- One sheet of the three-tooth core of a small brushed motor. The core is 11 mm long: 21 of these and one end sheet of equal thickness.
- Turns in two arc magnets with a 23.6 mm bore, at up to 5,200 rpm; keep at least 0.3 mm of air.
- The magnets put about 116 µWb through each tooth (estimate).
- Shaft: 2.03 mm at the ends, with a 2.14 mm knurl where the core sits. The core holds 30 mN m in a stall.
- Winding: 185 turns of 0.14 mm wire round each tooth, about 8 mm² on each side, inside nylon liners 0.65 mm thick. The wire is laid in from outside.
- The sheets must stay together and in line before the shaft goes in.
- 4.2 million a year.

Iron has to carry the flux while leaving room for wire. A tooth 6 mm wide and 11 mm long has 66 mm², so 116 µWb gives about 1.76 T, high but workable in electrical steel. Twenty-two sheets in 11 mm makes each 0.5 mm thick, a standard gauge, stamped in a progressive die.

The outside is 22.8 mm, which leaves 0.4 mm of air. The pole shoes spread the flux and hold the coils in; the slots between them are 2.2 mm wide, so the wire can enter. The hub is 8 mm across. Corners are rounded by 0.25 mm.

The 2.05 mm bore slides over the shaft's end and bites on the knurl.

Each tooth has a half-sheared peg, 1.5 mm across and 0.25 mm high, at 6 mm radius. The stroke that blanks a sheet presses its pegs into the hollows of the one before, so the stack leaves the die locked and in line, without glue or rivets.

The model, in build123d:

```python
"""Lamination."""

import math
from build123d import *

PRESS = 0.02
CORE_BORE = 2.05
POLES, CORE_D, CORE_HUB_D, TOOTH_W, SHOE_X, SHOE_T, SLOT_W = 3, 22.8, 8, 6, 8.9, 1.2, 2.2
SMALL_R = 0.25  # corners of the sheet
SHEET_T = 0.5
INTERLOCK_D, INTERLOCK_H, INTERLOCK_R = 1.5, 0.25, 6  # a half-sheared peg on each tooth locks and clocks the stack
LINER_D = 19.6
UP = (Align.CENTER, Align.CENTER, Align.MIN)


def polar(radius, angle):
    return Vector(radius, 0).rotate(Axis.Z, angle)


INTERLOCKS = [polar(INTERLOCK_R, k * 360 / POLES) for k in range(POLES)]


def star(grow=0):
    """The rotor's hub, teeth and pole shoes, grown into the slots by that much."""
    with BuildSketch() as shoes:
        Circle(CORE_D / 2)
        with BuildSketch(mode=Mode.SUBTRACT):
            RegularPolygon(SHOE_X - grow, POLES, major_radius=False, rotation=180 / POLES)
            Circle(CORE_D / 2 - SHOE_T, mode=Mode.INTERSECT)
        with PolarLocations(CORE_D / 2, POLES, 180 / POLES):
            Rectangle(4 * SHOE_T, SLOT_W, mode=Mode.SUBTRACT)
        Circle(CORE_HUB_D / 2 + grow)
        with PolarLocations(0, POLES):
            Rectangle(SHOE_X, TOOTH_W + 2 * grow, align=(Align.MIN, Align.CENTER))
        fillet([v for v in shoes.vertices() if math.hypot(v.X, v.Y) < LINER_D / 2 or not grow], SMALL_R)
    return shoes.sketch


with BuildPart() as sheet:
    extrude(star(), SHEET_T)
    Hole(CORE_BORE / 2)
    with Locations(*INTERLOCKS):
        Cylinder((INTERLOCK_D + PRESS) / 2, SHEET_T + INTERLOCK_H, align=UP)
        Cylinder(INTERLOCK_D / 2, INTERLOCK_H, align=UP, mode=Mode.SUBTRACT)

result = sheet.part
```
